Two of these covers, one ahead and one behind, close round a robot's ankle joint and hide a 194 x 180 mm opening in the deck, 92 mm below the ankle axis; 100 are needed a year, and the maker can use only plain two-part moulds. From the ankle's centre, the fixed supports end 90 mm to either side, with an M4 thread 45 mm ahead (or behind) and 64 mm below. The leg has two arms, from 41 to 67 mm off centre and 70 mm in radius at the ankle, that swing from upright to 75° forward and widen to 75 mm off centre beyond 131 mm from the axis; between them its underside passes 107 mm from the ankle axis, and the folded thigh sweeps past at 135 mm.

If front and rear are the same piece, one mould serves both. So the joint between them has a lip on one side and a rebate on the other, and a half turned about meets its twin.

The half is ABS with a 2.5 mm wall, drawn forward out of the mould. Two slots, from 40 to just under 70 mm off centre, let the leg's arms swing. Their floor lies about 50 mm below the axis, low enough for the arm at 75°. Between the slots the cover is a round shroud of 105 mm radius, 2 mm inside the leg's sweep. On it the twin's rebate ends 1.1 mm off centre. A lip that ended there too would have no play, so it stops at 1.6 mm, 0.5 mm short of the rebate's end. The outer cheeks rise 131 mm above the axis, under the thigh's path and the wider part of the arms.

At the foot the shell widens to about 280 mm and covers the deck's opening, with a small gap over the deck.

Each screw lies across the pull. A moulded channel brings a 2 mm seat in to the support's face, and its hole is drilled afterwards, so the tool needs no side core.

CAD program (CadQuery, mm):

```python
"""Fairing half, as it stands ahead of the ankle. Z counts from the floor, with the ankle's axis at ANKLE_Z; x and y count from the ankle's centre, and -y is forward."""

import math
import cadquery as cq

ANKLE_Z = 330
WALL = 2.5
SEAM = 0.2
SKIN_DRAFT, RIB_DRAFT = (math.tan(math.radians(a)) for a in (1.5, 0.6))  # of moulded skins; of ribs and bosses
LAP, LAP_PLAY, PAST = 2, 0.15, 3  # a lip of one half lies in a rebate of the other; a half's room reaches past its seam
DECK_Z = 238
FAIRING_SLOT = (40, 70)  # inner and outer face of the slots that the shank's arms swing in
SHROUD_R, SLOT_FLOOR_Z = 105, 279
# z, half width, front, back, fullness
FAIRING_ROWS = [(230, 150, -176, 176, 5), (244, 135, -156, 156, 5), (262, 122, -134, 134, 5), (295, 109, -114, 114, 5), (345, 98, -105, 105, 5.5),
                (390, 92, -97, 97, 5.5), (425, 88, -80, 80, 5), (450, 84, -52, 52, 4.5), (461, 76, -22, 22, 4)]

PEDESTAL_X = 80
PEDESTAL_T = 10
GRIP, WELL = 2, 32  # the unthreaded length under a screw's head, and the room bored above its seat
CLEARANCE, COUNTERBORE = 4.5, 8  # for M4
SEAT_X, SEAT_Y, SEAT_Z = PEDESTAL_X + PEDESTAL_T + 2, -45, 266


def evened(rows, count):
    """Rows at even steps, on curves that pass through the given ones without overshooting them."""
    steps = [math.hypot(b[0] - a[0], max(abs(v - u) for u, v in zip(a[1:4], b[1:4]))) for a, b in zip(rows, rows[1:])]
    rates = [[(v - u) / h for u, v in zip(a, b)] for a, b, h in zip(rows, rows[1:], steps)]
    slopes = [rates[0], *([2 * p * q / (p + q) if p * q > 0 else 0 for p, q in zip(a, b)] for a, b in zip(rates, rates[1:])), rates[-1]]
    out = []
    for i in range(count):
        s, k = i * sum(steps) / (count - 1), 0
        while k < len(steps) - 1 and s > steps[k]:
            s, k = s - steps[k], k + 1
        t, h = s / steps[k], steps[k]
        out.append([(1 + 2 * t) * (1 - t) ** 2 * a + t * (1 - t) ** 2 * h * p + t * t * (3 - 2 * t) * b + t * t * (t - 1) * h * q
                    for a, b, p, q in zip(rows[k], rows[k + 1], slopes[k], slopes[k + 1])])
    return out


def flowing(rows, wall=0, count=18, points=32):
    """The front half of a smooth body along Z through rows, with draft; with a wall, the room inside it."""
    rows, wires = evened(rows, count), []
    for k, (z, half, front, back, n) in enumerate(rows):
        a, b = rows[max(k - 1, 0)], rows[min(k + 1, count - 1)]
        leans = [math.atan2(way * (b[i] - a[i]), b[0] - a[0]) for i, way in ((1, 1), (2, -1), (3, 1))]
        lift = wall * math.sin(max(leans, key=abs)) ** 3
        flank, fore = ((wall - lift * math.sin(lean)) / math.cos(lean) for lean in leans[:2])
        half, depth = half - flank, -(front + fore)
        seam = -PAST if wall else SEAM / 2
        draft = SKIN_DRAFT / math.cos(leans[0])
        ring = []
        for i in range(points // 2 + 1):
            angle = math.radians(360 * i / points)
            c, s = math.cos(angle), math.sin(angle)
            full = (abs(c) ** n + abs(s) ** n) ** (-1 / n)
            y = seam + (depth - seam) * round(s, 9) * full
            ring.append(cq.Vector((half - draft * y) * c * full, -y, z + lift))
        step = (ring[1] - ring[0]).Length
        ways = [cq.Vector(-draft, way, 0) * step for way in (-1, 1)]
        curve = cq.Edge.makeSpline(ring, tangents=ways, parameters=list(range(len(ring))), scale=False)
        wires.append(cq.Wire.assembleEdges([curve, cq.Edge.makeLine(ring[-1], ring[0])]))
    return cq.Workplane(obj=cq.Solid.makeLoft(wires))


def fairing_skin(wall=0):
    inner, outer = FAIRING_SLOT
    middle = (inner + outer) / 2 + wall
    floor = ANKLE_Z + 25 - wall
    shroud = cq.Workplane("YZ", origin=(-outer, 0, ANKLE_Z)).circle(SHROUD_R - wall).extrude(2 * outer)
    saddle = (
        cq.Workplane("XY", origin=(0, 0, floor))
        .box(2 * middle, 300, 500 - floor, centered=(True, True, False))
        .cut(shroud)
    )
    return flowing(FAIRING_ROWS, wall).cut(saddle)


def seam_band(inset, start, end):
    """What the skin covers at the seam, less an inset; start and end count forward."""
    face = fairing_skin(inset).faces(">Y").val().translate(cq.Vector(0, -(PAST + start), 0))
    return cq.Workplane(obj=cq.Solid.extrudeLinear(face, cq.Vector(0, start - end, 0)))


def channel(face, high, *stations):
    """A ruled body along the pull, from a screw's seat out through the flank. Each station is (run, shift of the face, growth in height)."""
    wires = []
    for run, shift, grow in stations:
        x0, x1, h = SEAT_X + face + shift, 200 + face, high + grow
        corners = [(x0, -h), (x1, -h), (x1, h), (x0, h)]
        wires.append(cq.Wire.makePolygon([cq.Vector(x, SEAT_Y - run, SEAT_Z + z) for x, z in corners], close=True))
    return cq.Workplane(obj=cq.Solid.makeLoft(wires, True))


def lugs(tip=6, seat_end=12, reach=140):
    """Channels along the pull, from a cover's flank to the plate that it is screwed to. Only their small seats have no draft."""
    outside = channel(-GRIP, 7.4, (-tip, 0, -RIB_DRAFT * tip), (seat_end, 0, RIB_DRAFT * seat_end),
                      (reach, -RIB_DRAFT * (reach - seat_end), RIB_DRAFT * reach))
    inside = channel(0, 6, *((run, RIB_DRAFT * run, -RIB_DRAFT * run) for run in (-tip, reach)))
    return outside.cut(inside).mirror("YZ", union=True)


def slot_outline(by):
    """The outline of a slot in (x, z), moved outward by a distance."""
    inner, outer = FAIRING_SLOT[0], FAIRING_SLOT[1] - 0.5
    rise = 3 / (outer - inner)
    drop = by * math.hypot(1, rise)
    corners = [
        (inner - by, SLOT_FLOOR_Z + 1 - drop - rise * by),
        (outer + by, SLOT_FLOOR_Z + 4 - drop + rise * by),
        (outer + by, 500 + by),
        (inner - by, 500 + by),
    ]
    return (
        cq.Sketch()
        .polygon([*corners, corners[0]])
        .vertices(cq.selectors.NearestToPointSelector((*corners[1], 0)))
        .fillet(7 + by)
        .reset()
        .vertices(cq.selectors.NearestToPointSelector((*corners[0], 0)))
        .fillet(2 + by)
        .reset()
    )


def fairing_slots(reach=200):
    """Both slots, drawn from behind the seam out through the cover; they grow with the draft."""
    start = -PAST - 1
    return (
        cq.Workplane("XZ", origin=(0, -start, 0))
        .placeSketch(
            slot_outline(RIB_DRAFT * start),
            slot_outline(RIB_DRAFT * reach).moved(cq.Location(cq.Vector(0, 0, reach - start))),
        )
        .loft(ruled=True)
        .mirror("YZ", union=True)
    )


def screw_holes():
    """Clearance holes and counterbores. They lie across the pull, and are drilled in a jig."""
    wells = cq.Workplane("YZ", origin=(SEAT_X, SEAT_Y, SEAT_Z)).circle(COUNTERBORE / 2).extrude(WELL)
    return (
        cq.Workplane("YZ", origin=(SEAT_X - GRIP - 0.1, SEAT_Y, SEAT_Z))
        .circle(CLEARANCE / 2)
        .extrude(GRIP + 0.1)
        .union(wells)
        .mirror("YZ", union=True)
    )


def make_fairing_half():
    """One of two like halves: it has the lip on one side and the rebate on the other."""
    far = 2000
    # the lip ends 0.5 short of the twin's rebate
    lip = seam_band((WALL + LAP_PLAY) / 2, -LAP, 1).intersect(
        cq.Workplane("XY", origin=(SEAM / 2 + 1.5, 0, 0)).box(far, far, far, centered=(False, True, True))
    )
    rebate = seam_band((WALL - LAP_PLAY) / 2, -1, LAP + SEAM).intersect(
        cq.Workplane("XY", origin=(-SEAM / 2 - 1 - far, 0, 0)).box(far, far, far, centered=(False, True, True))
    )
    foot = (
        cq.Workplane("YZ", origin=(-160, 0, 0))
        .polyline([(10, 200), (10, DECK_Z + 0.3 + 180 * RIB_DRAFT), (-190, DECK_Z + 0.3 - 20 * RIB_DRAFT), (-190, 200)])
        .close()
        .extrude(320)
    )
    return (
        fairing_skin()
        .union(lip)
        .cut(fairing_skin(WALL).cut(lugs()))
        .cut(rebate)
        .cut(foot)
        .cut(fairing_slots())
        .cut(screw_holes())
    )


result = make_fairing_half()
```
